This part ties together a 30.5 kg underwater vehicle; foam floats lie flat on it. From the point midway between the frames (x aft, y sideways, mm), two 15 mm cross frames below, at x ±148, take M6 studs and screws at y ±74, ±137, ±160, ±190 and ±229. Further float studs stand at (-279, ±135) and (277, 0).

On top are a lifting post (M8 at x ±8, 600 N) and stiffening ribs (M4, y ±32, x -130 to 392). Below hang:
- tether anchor: M6 at (386 ±13, ±21), 1,600 N aft
- camera hangers: M4 at (-347 ±12, ±121)
- sonar blocks: M4 at (-320 and -306, ±83.5)
- four level thrusters, toed 30 degrees, exits at (-190, ±170) and (300, ±116), fitted from below; the jets run aft, outward at the bow and inward at the stern, with M4 along each jet's line at 68 before the exit, ±31 across, and 10 past it, ±22 across
- two canted thrusters: M4 at (0, ±85.5) and (±9, ±69); inner rims at y ±93

Stern camera and lamp, on top: M4 at (315, ±90 ±6.5). Leads rise at (257, ±80). Sea water; 100 a year.

So many neighbours at one level call for one flat sheet. I use 5052, which stands up to sea water, laser cut and hard anodised. A router breaks the cut edges on both faces, because leads and hands touch them.

At 5 mm the sheet gives an M4 thread seven turns, so the level thrusters screw straight into it from below. It also takes an M6 countersink, 3.4 deep. Heads under the foam must be flush, so those holes are countersunk.

Eleven windows save weight and let water and air through. They leave at least 44 mm of metal along each frame, where the loads arrive. Their corners have 12 mm radii.

At x 0 each side is cut away, down to y 91.5, to clear the canted thrusters. Tabs at x ±148 reach out to y 238 to take the outermost screws. Two 30 mm holes, for grommets, pass the stern leads. Stud holes are cut by laser; countersunk and tapped ones are drilled in a jig.

The model, in CadQuery:

```python
"""Deck."""

import math
import cadquery as cq

SIDES = (1, -1)
CLEARANCE = {4: 4.5, 6: 6.6, 8: 9}
SUNK_HEAD = 2.24  # ISO 10642: head over thread diameter


def polar(r, angle):
    return r * math.cos(math.radians(angle)), r * math.sin(math.radians(angle))


def corners(u, v):
    return [(i * u, k * v) for i in SIDES for k in SIDES]


def both_sides(half):
    """A plan outline from its starboard half."""
    return [*half, *((p[0], -p[1], *p[2:]) for p in reversed(half))]


DECK_T = 5
FRAME_X = 148  # each cross frame's distance from x 0
BOW_POSTS, STERN_POSTS, FLOAT_SCREW_Y = [(-279, 135), (-279, -135)], [(277, 0)], 160
STRAP_SCREWS_Y = (-137, -74, 74, 137)
BRACKET_POST_Y = 190
BRACKET_LEG_Y = 229
LIFT_BOLTS = [(8, 0), (-8, 0)]
TOE, BOW_EXIT, STERN_EXIT = 30, (-190, 170), (300, 116)
FOOT_SCREWS = both_sides([(-68, 31), (10, 22)])
WEDGE_SCREWS = [(0, 85.5), (9, 69), (-9, 69)]
POSTS_Y = [*STRAP_SCREWS_Y, *(k * y for y in (FLOAT_SCREW_Y, BRACKET_POST_Y, BRACKET_LEG_Y) for k in SIDES)]
CAN_SCREW_Y, CAN_SCREW_Z = 6.5, 9
STERN_CANS = [(306, k * 90) for k in SIDES]
TILT_X = -347
HANGER_Y = 121
HANGER_SCREW_X = 12
SONAR_X = -328
CRADLE_HALF = 76
CHEEK_T = 15
CHEEK_SCREWS_X = (8, 22)
ANCHOR_SCREWS = [(386 + x, y) for x, y in corners(13, 21)]
DECK_HALF, DECK_BITE = 213, (33, 103, 91.5)  # the bite clears a canted duct: half width, y of the edge, y of its floor


def deck_side(k):
    return [(k * 56, DECK_BITE[1], 3), (k * 56, DECK_HALF, 4), (k * 135.5, DECK_HALF, 3), (k * 135.5, 238, 3), (k * 160.5, 238, 3), (k * 160.5, DECK_HALF, 3)][::k]


# x, y, corner radius
DECK = both_sides([(-205, 40, 10), (-245, 77, 10), (-336, 77, 2), (-336, 115, 3), (-368, 115, 3), (-368, 130, 5), (-246, DECK_HALF, 250), *deck_side(-1), *deck_side(1),
                   (250, DECK_HALF, 230), (358, 132, 8), (358, 38, 8), (408, 38, 8)])
DECK_WINDOWS = [(-78, 0, 86, 96), (78, 0, 86, 96), (205, 0, 66, 120), *((*p, 56, 112) for p in corners(96, 140)), *((195, k * 140, 42, 110) for k in SIDES), *((-186, k * 92, 36, 56) for k in SIDES)]  # x, y, length, width
DECK_CABLE_HOLE = (257, 80, 30)
RIB_Y = 32
RIB_SCREWS_X = (-130, 0, 130, 166, 345)
RIB_TAIL_X = 392


def foot_spots(x, y, toe):
    c, s = polar(1, toe)
    return [(x + u * c - v * s, y + u * s + v * c) for u, v in FOOT_SCREWS]


CAN_SPOTS = [(x + CAN_SCREW_Z, y + k * CAN_SCREW_Y) for x, y in STERN_CANS for k in SIDES]
HANGER_SPOTS = [(TILT_X + x, y) for x, y in corners(HANGER_SCREW_X, HANGER_Y)]
CHEEK_SPOTS = [(SONAR_X + x, k * (CRADLE_HALF + CHEEK_T / 2)) for x in CHEEK_SCREWS_X for k in SIDES]
WEDGE_SPOTS = [(x, k * y) for x, y in WEDGE_SCREWS[1:] for k in SIDES]
RIB_SPOTS, RIB_TAIL_SPOTS = [(x, k * RIB_Y) for x in RIB_SCREWS_X for k in SIDES], [(RIB_TAIL_X, k * RIB_Y) for k in SIDES]
DECK_SUNK = [*HANGER_SPOTS, *CHEEK_SPOTS, *WEDGE_SPOTS]
FOOT_SPOTS = [p for k in SIDES for p in foot_spots(BOW_EXIT[0], k * BOW_EXIT[1], k * TOE) + foot_spots(STERN_EXIT[0], k * STERN_EXIT[1], -k * TOE)]

# Plate with its rounded outline
deck = cq.Workplane("XY").polyline([(x, y) for x, y, _ in DECK]).close().extrude(DECK_T)
for x, y, radius in DECK:
    deck = deck.edges(cq.selectors.NearestToPointSelector((x, y, DECK_T / 2))).fillet(radius)

# Duct bites
half, edge, deepest = DECK_BITE
bite_r = (half**2 + (edge - deepest) ** 2) / (2 * (edge - deepest))
deck = deck.cut(cq.Workplane("XY").pushPoints([(0, k * (deepest + bite_r)) for k in SIDES]).circle(bite_r).extrude(DECK_T))

# Windows
for x, y, length, width in DECK_WINDOWS:
    window = cq.Workplane("XY").box(length, width, DECK_T, centered=(True, True, False)).edges("|Z").fillet(12)
    deck = deck.cut(window.translate((x, y, 0)))

# Holes from the top
deck = (
    deck.copyWorkplane(cq.Workplane("XY", origin=(0, 0, DECK_T)))
    .pushPoints(BOW_POSTS + STERN_POSTS).hole(CLEARANCE[6])
    .pushPoints([(k * FRAME_X, y) for k in SIDES for y in POSTS_Y]).hole(7)
    .pushPoints(LIFT_BOLTS).hole(CLEARANCE[8])
    .pushPoints([(DECK_CABLE_HOLE[0], k * DECK_CABLE_HOLE[1]) for k in SIDES]).hole(DECK_CABLE_HOLE[2])
    .pushPoints([(0, k * WEDGE_SCREWS[0][1]) for k in SIDES] + RIB_SPOTS).hole(CLEARANCE[4])
    .pushPoints(FOOT_SPOTS).hole(4)  # M4 thread at the major diameter
    .pushPoints(DECK_SUNK).cskHole(CLEARANCE[4], SUNK_HEAD * 4, 90)
    .pushPoints(ANCHOR_SCREWS).cskHole(CLEARANCE[6], SUNK_HEAD * 6, 90)
)

# Countersunk from below; the YX plane faces down and takes (y, x)
deck = (
    deck.copyWorkplane(cq.Workplane("YX"))
    .pushPoints([(y, x) for x, y in CAN_SPOTS + RIB_TAIL_SPOTS])
    .cskHole(CLEARANCE[4], SUNK_HEAD * 4, 90)
)

result = deck
```
